This block closes the upper end of the core in a prize crane's hanging head and ties the parts around it together. Measured from the head's upright axis, thin steel channels lie against it 9 mm to the left and right, and the covers' spacers bear on it 15.2 mm to the front and back; each of the four sides takes one M3 screw, 6 mm below the top, and a 65 mm cap is screwed down on top. A brass rod seat with a 7 mm shank is pressed in on the axis and pushes down with up to 40 N, a 9 mm spring pushes up underneath with 14 N, the head should be light, and 300 are made a year.

The neighbours give the outline, 18 × 30.4 mm. Aluminium 6061 keeps it light and holds M3 threads, and milling suits a plain block with holes from five sides.

The threads have to share the space with the 7 mm bore. Each side hole has 5 mm of thread and runs a little over 7 mm deep with its drill point. From the front and back there are 11.7 mm to the bore, so those sit on the centre line. From the left and right there are only 5.5 mm, and a central hole would break through. I move these two 6.5 mm towards the back, where they pass beside the bore.

The two cap screws, with 6 mm of thread, stand diagonally, each 4.5 mm to the side of the axis and 11.5 mm in front of or behind it, clear of all the others. A height of 14 mm gives the pressed seat a grip two diameters long. The upright corners are rounded 1 mm, to clear the channels' bends.

The part in FreeCAD (millimetres):

```python
"""Top block. On the head's axis, x right, y back, z up; z = 0 is the top of the 3 mm cap, so the block's own top is at z = -3."""

import math
import FreeCAD as App
import Part
from FreeCAD import Vector

M3 = 3
PITCH = {M3: 0.5}
LEAD = 0.3  # lead-in of a bore
CAP_T = 3
CAP_SCREWS = [(-4.5, -11.5), (4.5, 11.5)]
CORE_W = 19
CORE_D = 32
CORE_T = 0.5
COVER_WASHER = 0.8
CORE_BLOCK = (CORE_W - 2 * CORE_T, CORE_D - 2 * COVER_WASHER)
TOP_BLOCK_H = 14
CORE_THREAD_L = 5
CAP_THREAD_L = 6
HEAD_SCREW_Z = -9
SIDE_SCREW_Y = 6.5
SEAT_D = 7


def bore(d, low, high):
    """A bore along z with lead-in chamfers at both ends."""
    r = d / 2
    return [
        Part.makeCone(r + LEAD, r, LEAD, Vector(0, 0, low)),
        Part.makeCylinder(r, high - low - 2 * LEAD, Vector(0, 0, low + LEAD)),
        Part.makeCone(r, r + LEAD, LEAD, Vector(0, 0, high - LEAD)),
    ]


def tapped(at, inward, d, depth):
    """Blind tapped hole: the thread to depth, the tap drill three pitches further."""
    core, end = (d - PITCH[d]) / 2, depth + 3 * PITCH[d]
    return [
        Part.makeCylinder(d / 2, depth, at, inward),
        Part.makeCylinder(core, end - depth, at + inward * depth, inward),
        Part.makeCone(core, 0, core / math.tan(math.radians(59)), at + inward * end, inward),
    ]


def core_block(low, high, screw_z):
    """A block between the core channels, tapped on its four sides."""
    w, d = CORE_BLOCK
    block = Part.makeBox(w, d, high - low, Vector(-w / 2, -d / 2, low))
    uprights = [e for e in block.Edges if e.BoundBox.ZLength > (high - low) / 2]
    block = block.makeFillet(1, uprights)
    screws = []
    for way in (-1, 1):
        screws += tapped(Vector(0, way * d / 2, screw_z), Vector(0, -way, 0), M3, CORE_THREAD_L)
        screws += tapped(Vector(way * w / 2, SIDE_SCREW_Y, screw_z), Vector(-way, 0, 0), M3, CORE_THREAD_L)
    return block.cut(screws)


part = core_block(-CAP_T - TOP_BLOCK_H, -CAP_T, HEAD_SCREW_Z)
part = part.cut(bore(SEAT_D, -CAP_T - TOP_BLOCK_H, -CAP_T))
for x, y in CAP_SCREWS:
    part = part.cut(tapped(Vector(x, y, -CAP_T), Vector(0, 0, -1), M3, CAP_THREAD_L))

result = part.removeSplitter()
Part.show(result)
```
